Datum: floor of the output hub's well; depths run toward the motor.
- Keeps cables off a fast hollow shaft in a robot joint, and carries the output's encoder ring to the far end.
- Hub: 13 H7 bore, with an O-ring in it. The well is 31 mm wide, with 2.2 mm of height free above its floor. Four M2 threads on a 21 mm circle.
- Motor shaft: 14 mm bore, from 29.5 to 74.7 mm depth, up to 3000 rpm. It must never touch.
- A lip seal for 13 mm, between 26.5 and 29.5 mm depth, spins with that shaft.
- Encoder carrier: pressed on from the far end, bore 12.965 mm, its stop at 77.9 mm depth.
- A 10 mm plastic cable tube passes through.
- It goes in from the hub's side. No support at the far end.
- 800 a year.

The tube has a 14 mm hole outside it and a 10 mm tube inside it. I take 12.985 mm outside and 11 mm inside: 0.5 mm clear on both sides, with a wall of 1 mm.

With no support at the far end, straightness comes from the hub. The tube fits its 13 H7 bore closely, and a 27 × 2 mm flange sits on the well's floor and sets it square. Four sunk M2 screws hold the flange, with nothing standing above it.

The same outside diameter serves O-ring, lip seal and encoder carrier. The seal rubs at π × 13 mm × 50 rev/s = 2 m/s, so the surface is finished to Ra 0.8. The carrier grips with 0.02 mm of interference and stops on the tail, 77.9 mm from the flange's seat; that face has its own tolerance, as it sets the encoder's air gap.

It is turned and bored from 303 bar in one piece. The steel machines well and does not rust under the seals.

Bare, it is too soft for the lip seal: 303 has about 20 HRC, and a lip at this speed wants 45, or 30 at the very least. It would wear a groove and let grease through, and the spiral left by turning would help to pump it. So the band from 25 to 31 mm depth carries 0.05 mm of hard chrome, which has over 60 HRC. The steel is turned to 12.885 mm there, plated, and plunge-ground to the same 12.985 mm, so the seal's track has no spiral and the tube no step.

The model, in CadQuery:

```python
"""Large guard tube. z = 0 is the joint's seam; the floor of the hub's well lies at z = 26, and the motor toward -z."""

import cadquery as cq

FIT = 0.03
LEAD = 0.3  # lead-in chamfers
SPLINE_Z = -3.5
ROLLER_Z = 10
LID_T = 3
LID_BOSS = 3
GUARD_D = 13
GUARD_BORE = 11
GUARD_FLANGE = 27
GUARD_FLANGE_T = 2
GUARD_PCD = 21
WELL_DEPTH = 3.5
FLANGE_T = 3
PILOT = 1.5
GUARD_TAIL = 11.4
SUNK = 2.24  # head of an ISO 10642 screw, in diameters

# Large drive
spline_w = 7.5
roller_w = 8
nut_w = 5
stack = 10
winding = 5  # height of an end winding
end_gap = 1  # between an end winding and the flange beside it

nose_z = ROLLER_Z + roller_w + nut_w
lid_z = nose_z + 0.5
lid_top = lid_z + LID_T + LID_BOSS
well_z = lid_top - WELL_DEPTH
front_z = SPLINE_Z - spline_w
stack_z = front_z - FLANGE_T - end_gap - winding
stack_end = stack_z - stack
back_z = stack_end - winding - end_gap - PILOT - FLANGE_T

# The output hub centres it, and its flange sets it square and to depth. It runs clear of the rotor shaft all the way.
r = (GUARD_D - FIT / 2) / 2
tail = back_z - GUARD_TAIL
screw_d = 2

# The lip seal's track, z = 1 to -5, is turned to 12.885, hard-chromed and plunge-ground flush: the finished tube is drawn
tube = (
    cq.Workplane("XY", origin=(0, 0, well_z))
    .circle(GUARD_FLANGE / 2)
    .extrude(GUARD_FLANGE_T)
    .edges("%CIRCLE")
    .chamfer(LEAD)
    .faces("<Z")
    .workplane()
    .circle(r)
    .extrude(well_z - tail)
    .faces("<Z")
    .edges()
    .chamfer(LEAD)
    .faces(">Z")
    .workplane()
    .hole(GUARD_BORE)
    .faces(">Z")
    .edges(cq.selectors.RadiusNthSelector(0))
    .chamfer(0.5)
)

# Clearance holes for countersunk screws whose heads lie flush with the flange
result = (
    tube.faces(">Z")
    .workplane(origin=(0, 0, 0))
    .polarArray(GUARD_PCD / 2, 0, 360, 4)
    .cskHole(screw_d + 0.4, SUNK * screw_d, 90)
)
```
